A touch screen on a training station needs a case behind it, on top of a steel pole. Students press the glass with up to 50 N, as high as 142 mm above the pole's flange.
- Front: a screen frame, 265 x 185 mm with 7 mm corners, held by M4 screws at ±124.5, ±84.5 from its centre. The screen reaches 21 mm behind the frame; its plugs and leads need about 50 mm more.
- Below: the pole's flange, 88 mm across, with four M6 screws on a 60 mm circle. The pole stands 31 mm left of the case's centre.
- Right side: a monitoring box on two M4 screws, 60 mm apart vertically.
- Left side: two 9-pin D-sub sockets, screws 25 mm apart, and an M12 cable gland.
- A second M12 gland leads the supply down beside the pole.
- All screws get undone for service. 20 a year, indoors.

Twenty a year won't pay for a mould, and the case has openings on four sides, so it is sintered from PA12, open side up, and painted. It is 80 mm deep with 3 mm walls.

The push decides the floor. 50 N x 142 mm = 7.1 N m has to pass into the flange. Across its 88 mm, less two insert holes, a 3 mm floor has a section modulus of 108 mm³: 66 MPa, more than sintered nylon bears. At 9 mm it is 972 mm³ and 7.3 MPa. The thicker floor also takes the M6 inserts at full length. At the supply's gland it is recessed back to 3 mm, so the gland's nut can grip.

Screws that get undone don't last in nylon, so those of the frame, the box and the flange go into brass heat-set inserts: four M4 in corner posts, two M4 in bosses on the right wall, four M6 in the floor. The sockets' cut-outs and the other gland's hole are printed straight into the left wall.

CAD program (CadQuery, mm):

```python
"""Screen housing."""

import math
import cadquery as cq

CLEAR = {2: 2.4, 3: 3.4, 4: 4.5, 5: 5.5, 6: 6.6, 8: 9}
POLE_X = 231
POLE_Y = 405
POLE_BOLT_R = 30
HOUSING_W = 265
HOUSING_H = 185
HOUSING_D = 80
HOUSING_WALL = 3
HOUSING_R = 7
HOUSING_X = 262
PAD_T = 9
HOUSING_BOLTS, CABLE_WAY_X, CABLE_WAY_Y = [(x, z) for x in (-124.5, 124.5) for z in (-84.5, 84.5)], 286, 425
SEAM_Y, SEAM_W, SEAM_DEEP = -5, 1, 0.6
INSERT_L, INSERT_HOLE = 8, {4: 5.6, 6: 8}  # the makers' holes for heat-set inserts that are knurled 6.3 and 8.7
PORT_ZS, PORT_Y, SIDE_GLAND_Z = (20, -17), 8, -44
PORT_BOLT = 12.5
PORT_CUT_OUT = (20.5, 11.4)
MONITOR_BOLT = 30


def square(half):
    return [(x, y) for x in (-half, half) for y in (-half, half)]


def dee(plane, size, depth):
    """A D-sub's outline: its ends lean 10 degrees."""
    r, lean = 2.5, math.radians(10)
    x, y = size[0] / 2 - r, size[1] / 2 - r
    short = x - 2 * y * math.tan(lean)
    outline = [(-short, -y), (short, -y), (x, y), (-x, y)]
    return cq.Workplane(plane).polyline(outline).close().offset2D(r).extrude(-depth)


POLE_BOLTS = [(POLE_X - HOUSING_X + x, y) for x, y in square(POLE_BOLT_R / math.sqrt(2))]


def make_screen_housing():
    """Open toward the front."""
    w, h, d = HOUSING_W / 2, HOUSING_H / 2, HOUSING_D / 2
    front = cq.Workplane("XZ", origin=(0, -d, 0))
    housing = (
        front.rect(HOUSING_W, HOUSING_H)
        .extrude(-HOUSING_D)
        .edges("|Y")
        .fillet(HOUSING_R)
        .faces(">Y")
        .edges()
        .fillet(2)
    )

    seam = cq.Workplane("XZ", origin=(0, SEAM_Y, 0))
    core = (
        seam.rect(HOUSING_W - 2 * SEAM_DEEP, HOUSING_H - 2 * SEAM_DEEP)
        .extrude(SEAM_W)
        .edges("|Y")
        .fillet(HOUSING_R - SEAM_DEEP)
    )
    housing = housing.cut(
        cq.Workplane("XZ", origin=(0, SEAM_Y, 0)).rect(HOUSING_W, HOUSING_H).extrude(SEAM_W).cut(core)
    )

    # corner posts
    posts = (
        cq.Workplane("XZ", origin=(0, -d, 0))
        .pushPoints(HOUSING_BOLTS)
        .rect(14, 14)
        .extrude(HOUSING_WALL - HOUSING_D)
        .edges("|Y")
        .fillet(4)
    )
    cavity = (
        cq.Workplane("XZ", origin=(0, -d, 0))
        .rect(HOUSING_W - 2 * HOUSING_WALL, HOUSING_H - 2 * HOUSING_WALL)
        .extrude(HOUSING_WALL - HOUSING_D)
        .edges("|Y")
        .fillet(HOUSING_R - HOUSING_WALL)
        .cut(posts)
    )
    housing = housing.cut(cavity)

    # a thick floor carries a push on the screen to the pole
    floor = cq.Workplane("XY").box(
        HOUSING_W - 2 * HOUSING_R, HOUSING_D - HOUSING_WALL, PAD_T - HOUSING_WALL, centered=(True, False, False)
    ).translate((0, -d, HOUSING_WALL - h))
    housing = housing.union(floor)

    housing = (
        housing.copyWorkplane(cq.Workplane("XZ", origin=(0, -d, 0)))
        .pushPoints(HOUSING_BOLTS)
        .hole(INSERT_HOLE[4], 14)
    )
    housing = (
        housing.copyWorkplane(cq.Workplane("XY", origin=(0, 0, PAD_T - h)))
        .pushPoints(POLE_BOLTS)
        .hole(INSERT_HOLE[6], PAD_T)
    )
    # gland for the supply
    housing = (
        housing.copyWorkplane(cq.Workplane("XY", origin=(0, 0, PAD_T - h)))
        .pushPoints([(CABLE_WAY_X - HOUSING_X, CABLE_WAY_Y - POLE_Y)])
        .cboreHole(12.3, 24, PAD_T - HOUSING_WALL, PAD_T)
    )

    # bosses for the monitoring box
    monitor_bolts = [(0, s * MONITOR_BOLT) for s in (-1, 1)]
    bosses = (
        cq.Workplane("YZ", origin=(w - SEAM_DEEP, 0, 0))
        .pushPoints(monitor_bolts)
        .circle(13 / 2)
        .extrude(SEAM_DEEP - INSERT_L - 1)
    )
    housing = housing.union(bosses)
    housing = (
        housing.copyWorkplane(cq.Workplane("YZ", origin=(w, 0, 0)))
        .pushPoints(monitor_bolts)
        .hole(INSERT_HOLE[4], INSERT_L + 1)
    )

    for z in PORT_ZS:
        port = cq.Plane(origin=(-w, PORT_Y, z), xDir=(0, 0, 1), normal=(-1, 0, 0))
        bolt_slot = cq.Workplane(port).slot2D(2 * PORT_BOLT + CLEAR[3], CLEAR[3]).extrude(-HOUSING_WALL)
        housing = housing.cut(dee(port, PORT_CUT_OUT, HOUSING_WALL))  # D-sub 9 cut-out
        housing = housing.cut(bolt_slot)

    side_gland = (
        cq.Workplane("YZ", origin=(-w, PORT_Y, SIDE_GLAND_Z))
        .circle(12.3 / 2)
        .extrude(HOUSING_WALL)
    )
    return housing.cut(side_gland)


result = make_screen_housing()
```
